The body shell of a mechanical horse stands on a 60 mm square spine tube with 7.5 mm corners, through shelves that reach out to both sides below it. Upright ribs rest on the shelf, 12 mm thick at three stations and 24 mm at one. Their feet begin 36 mm from the spine's centreline, and at 133 mm the ribs turn down past the shelf's end. At two stations, M8 screws hold the shell down 80 mm to each side, on a line 28 mm from the rib's middle plane. When a rider mounts by one stirrup, a single shelf may get 2.25 kN down at 120 mm on one side and 1.3 kN up at the opposite screw. Four shelves make a set, 160 a year.

A flat plate welded under the spine does the job: S235, 70 x 260 x 10 mm, laser-cut with 8 mm corners. It ends at 130 mm, 3 mm short of where the ribs turn down.

The critical section is at the edge of the spine's flat underside, 22.5 mm out. There 2,250 N x 97.5 mm over 70 x 10² / 6 = 1,167 mm³ gives 188 MPa, below the steel's 235, and only if one shelf takes everything.

Two M8 threads lie 14 mm to one side of the plate's middle, and the rib stands 14 mm to the other side. That centres rib and screws on the 70 mm width. The 10 mm thickness gives each screw 1.25 diameters of thread, so no nut has to be reached from below. All four are alike; two simply leave their threads empty.

The model, in build123d:

```python
"""Wing. A shelf welded under the spine; a rib stands on each end."""

from build123d import *

SIDES = (1, -1)
RIB_THICK = 12
WING = (70, 260, 10)
BODY_BOLT_Y = 80
BODY_BOLT_OUT = 22


def holes(d, *points):
    """Round holes in the open sketch."""
    with Locations(*points):
        Circle(d / 2, mode=Mode.SUBTRACT)


WING_BOLT_X = (RIB_THICK / 2 + BODY_BOLT_OUT) / 2  # the wing's middle lies half-way from its rib to its bolts

with BuildPart() as wing:
    with BuildSketch():
        RectangleRounded(*WING[:2], 8)
        holes(8, *[(WING_BOLT_X, s * BODY_BOLT_Y) for s in SIDES])
    extrude(amount=WING[2])

result = wing.part
```
